- The middle of a wing's rocker. It holds two hinge legs apart, and that distance is the rocker's lever.
- Each leg is a flat laminate 0.239 mm thick, with its hinge film in the middle. One lies on each face of this part, over 0.6 mm of length and 1.8 mm of width.
- A push of 0.52 mm on one leg, with the other as pivot, must swing the rocker by about 41°.
- Datum: the end nearest the pivot, x outward, y from mid-width.
- The wing's root tab enters from the outer end. Its heel must come to rest with its back at x 0.395 and its underside at y 0.35; it reaches up to y 0.9. This part has to locate it in both directions.
- Load: 0.7 N between the legs, reversing at 330 Hz.
- 40 a year.

The lever comes first: 0.52 mm over 41° (0.716 rad) asks for about 0.73 mm between the hinge films. Two half legs take 0.239 mm of that and two adhesive lines 0.024 mm, so a 0.48 mm sheet gives 0.743 mm. The lever then depends on sheet thicknesses, with no cut edge in it.

The piece is a bar of carbon laminate, 0.6 × 1.8 mm, laser cut with adhesive already on both faces. One upper corner is cut away as a notch, open outward and upward. Its back at x 0.383 and its floor at y 0.338 each leave 12 µm for glue, so the wing is simply pushed in until it stops, and its span and height are set. That needs a clear inner corner: in a plain one the laser can leave a round of 0.075 mm, the glue gaps clear the square heel only up to a radius of 0.04 mm, and the heel would stop about 0.02 mm short and could tilt. So the floor runs on 0.075 mm past the notch's back, into a pocket 0.15 mm high, which has room for the round at both its corners. Above it, 0.41 mm of the back is left for the heel to stand against.

The notch costs little bond. About 0.95 mm² remains on each face, and 0.7 N on it is 0.7 MPa in shear.

The model, in build123d:

```python
"""Stroke core. The stroke rocker's core, with the notch that the wing's heel stands in."""

import math
from build123d import *

PLY = 0.07  # thin carbon laminate, itself of three layers: fibres along x, along the wing's veins, and along x
SHEET = 0.16  # cross-plied carbon laminate
FILM = 0.025  # hinge film
BOND = 0.012  # a line of sheet adhesive or glue
RELIEF = 0.075  # at the notch's inner corner, for the beam's round corners
LAYER = FILM / 2 + BOND  # from the middle of the wing's film to the ply on either side
SANDWICH = LAYER + PLY  # and to the outside of that ply
LEAN = 9
HINGE_LENGTH = 1.8
PIVOT_GAP = {"Stroke": 1.2, "Guide": 0.4}
LINK = 0.6
CORE_T = 3 * SHEET
ROCKER_X = {kind: gap / 2 for kind, gap in PIVOT_GAP.items()}  # where the rocker begins, on both legs
WING_ROOT = 1.7
WING_REST = 20.5  # degrees from the module, without voltage
WING_SET = WING_REST - LEAN  # its root tab lies this far askew in the rocker's fork
PITCH_GAP = 0.7
ROOT_TAB_X = (-0.7, 0.9, 1.8)
SET_SIN, SET_COS = math.sin(math.radians(WING_SET)), math.cos(math.radians(WING_SET))
HEEL_X = WING_ROOT + ROOT_TAB_X[0] * SET_COS
NOTCH_X, NOTCH_Y = HEEL_X - SANDWICH * SET_SIN - BOND, PITCH_GAP / 2 - BOND

with BuildPart() as part:
    with BuildSketch():
        Rectangle(LINK, HINGE_LENGTH, align=(Align.MIN, Align.CENTER))
        with Locations((NOTCH_X - ROCKER_X["Stroke"], NOTCH_Y)):
            Rectangle(LINK, HINGE_LENGTH, align=(Align.MIN, Align.MIN), mode=Mode.SUBTRACT)
            Rectangle(2 * RELIEF, 2 * RELIEF, align=(Align.CENTER, Align.MIN), mode=Mode.SUBTRACT)  # runs the floor on past the back
    extrude(amount=CORE_T)

result = part.part
```
